A circuit board that commands a field vehicle lives in a small plastic box. The joint under the box's lid must keep out damp and splashes.

- Datum: the middle of the box's rim.
- The box is 138 × 200 mm outside. Its rim is flat and 4 mm wide, and steps inward round a 10 mm square at each corner; these squares are solid and level with the rim.
- Lid screws stand in those squares, at x ±64, y ±95, outside the sealed space.
- Collars round the screws stop the lid 2 mm above the rim.
- Box and lid are light and must not bow between the screws.
- The lid comes off now and then, and the seal must recover.
- Five a year.

The collars fix the squeezed height at 2 mm, so the real choice is how thick and how soft the seal starts. Solid rubber would push a light lid up between its four corner screws. Closed-cell foam gives way easily and still takes up no water.

At 3 mm free thickness it is squeezed by a third. That leaves some reserve for an uneven rim, and lets the foam recover when the lid comes off.

In plan it follows the rim exactly, as a 4 mm band that steps inward round each corner screw. No screw passes through it, so there is no hole to leak. It is cut from sheet in one piece, without a joint, and glued to the rim.

The model, in build123d:

```python
"""Control gasket."""

import math
from build123d import *

CUT = Mode.SUBTRACT
BOX_WALL = 4
BOX_CORNER = 10
GASKET_T = 3
CONTROL_BOX = (138, 200, 42)


def rounded_edges(points, closed=True):
    """Lines and tangent arcs through corners (u, v) or (u, v, radius)."""
    spots, corners = [Vector(p[0], p[1]) for p in points], []
    for k, p in enumerate(points):
        if len(p) < 3 or not p[2]:
            corners.append((spots[k], None, spots[k]))
            continue
        back, on = (spots[k - 1] - spots[k]).normalized(), (spots[(k + 1) % len(spots)] - spots[k]).normalized()
        half = math.acos(back.dot(on)) / 2
        run = p[2] / math.tan(half)
        corners.append((spots[k] + back * run, spots[k] + (back + on).normalized() * (p[2] / math.sin(half) - p[2]), spots[k] + on * run))
    edges = []
    for k, (start, middle, end) in enumerate(corners):
        if middle is not None:
            edges.append(Edge.make_three_point_arc(start, middle, end))
        following = corners[(k + 1) % len(corners)][0]
        if (closed or k < len(corners) - 1) and (following - end).length > 1e-6:
            edges.append(Edge.make_line(end, following))
    return edges


def outline(points, plane=Plane.XY):
    """A face with those corners, facing as its plane does."""
    area = sum(a[0] * b[1] - b[0] * a[1] for a, b in zip(points, [*points[1:], points[0]]))
    return plane.location * Face(Wire(rounded_edges(points if area > 0 else points[::-1])))


def notched(size, inset):
    """A box's plan, drawn in by inset, without the corners that take the lid's screws."""
    x, y = size[0] / 2 - inset, size[1] / 2 - inset
    quarter = [(x, y - BOX_CORNER, 1), (x - BOX_CORNER, y - BOX_CORNER, 1 + inset), (x - BOX_CORNER, y, 1)]
    return [(i * u, j * v, r) for i, j in ((1, 1), (-1, 1), (-1, -1), (1, -1)) for u, v, r in quarter[::i * j]]


size = CONTROL_BOX

with BuildPart() as gasket:
    extrude(outline(notched(size, 0)), GASKET_T)
    extrude(outline(notched(size, BOX_WALL)), GASKET_T, mode=CUT)

result = gasket.part
```
